This support runs from front ring to rear disc in a wafer dryer's rotor and guides the cassette's left top flange. Datum: rotor axis and the ring's back face, +y toward the cassette's feet.

- Ring at z = 0, disc at z = 154; fixed to both.
- The flange, with its play, reaches x = -89.75 and y = -76. It stands 10.5 mm out from the cassette's wall.
- The cassette slides in from z = 0, up to 1 mm aside and 2 mm high, and must be lined up by z = 12.
- Nothing beyond radius 132.5.
- The main load is the piece's own weight at 3,200 rpm.
- Water thrown outward from inside the rotor must get past it. It sees deionized water and acid traces at 60 °C.
- 200 a year.

The flange needs a floor above it and a lip beside it, so the bar has an open rebate, milled in one length. The web is 12 x 18.5 mm and the lip 2.25 mm thick, 31 mm deep overall. That puts the outer corner at radius 131.9.

At the ring's end the floor falls away at 14° over 12 mm and the lip thins to 0.75 at its root. The mouth is thus 3 mm higher than the rebate and 1 to 1.5 mm wider. The lip stops 16 mm short of the disc, so water runs off there.

The web would dam water thrown outward, so eight 12.7 mm holes go through it at 18.5 mm pitch. They leave 2.9 mm each side, or 2.7 at the ring's end, where the floor falls away beside the first hole, and that is the weak section. At 3,200 rpm the bar's 205 g pulls about 2,770 N, and I estimate up to 275 MPa at the hole edges, to be tested. Annealed 316L would yield, so I mill it from cold-drawn flat.

The part in build123d (millimetres):

```python
"""Left flange bar."""

from math import atan, cos, degrees, radians
from build123d import *

OVER_FLANGES = 178
BAY_PLAY = 1.5  # the cassette's play: 0.8 for its growth at 60 C, 0.2 for errors in welding the rotor
SPAN = 154
LEAD_L, LEAD_ANGLE, LIP_EDGE = 12, 14, 0.75  # lead-in of each rebate: length, slope of its floor, what is left of its lip
BAR_T, BAR_W, BAR_WEB = 12, 31, 18.5
BAR_X = 92
BAR_LIP = BAR_X - (OVER_FLANGES + BAY_PLAY) / 2
BAR_HOLE_D, BAR_HOLE_PITCH, BAR_HOLES = 12.7, 18.5, 8
LIP_GAP = 16  # the lips end short of the disc, so that water runs off
CORNER = (Align.MIN, Align.MIN, Align.MIN)


def flare(lip):
    """The angle at which a lip opens toward the ring."""
    return degrees(atan((lip - LIP_EDGE) * cos(radians(LEAD_ANGLE)) / LEAD_L))


def support(thick, wide, web, lip):
    """A rebated bar along z: outer face at x = 0, back at y = 0, the lip along the outer face."""
    with BuildPart() as bar:
        Box(thick, web, SPAN, align=CORNER)
        Box(lip, wide, SPAN - LIP_GAP, align=CORNER)
        with Locations(Location((lip, web, LEAD_L), (-LEAD_ANGLE, flare(lip), 0))):
            Box(wide, wide, 3 * LEAD_L, align=(Align.MIN, Align.MIN, Align.CENTER), mode=Mode.SUBTRACT)
    return bar.part


def bar_holes():
    return [(BAR_WEB / 2, SPAN / 2 + (i - (BAR_HOLES - 1) / 2) * BAR_HOLE_PITCH) for i in range(BAR_HOLES)]


with BuildPart() as bar:
    add(support(BAR_T, BAR_W, BAR_WEB, BAR_LIP))
    with Locations(Plane.YZ):
        with Locations(bar_holes()):
            Hole(BAR_HOLE_D / 2)

result = bar.part
```
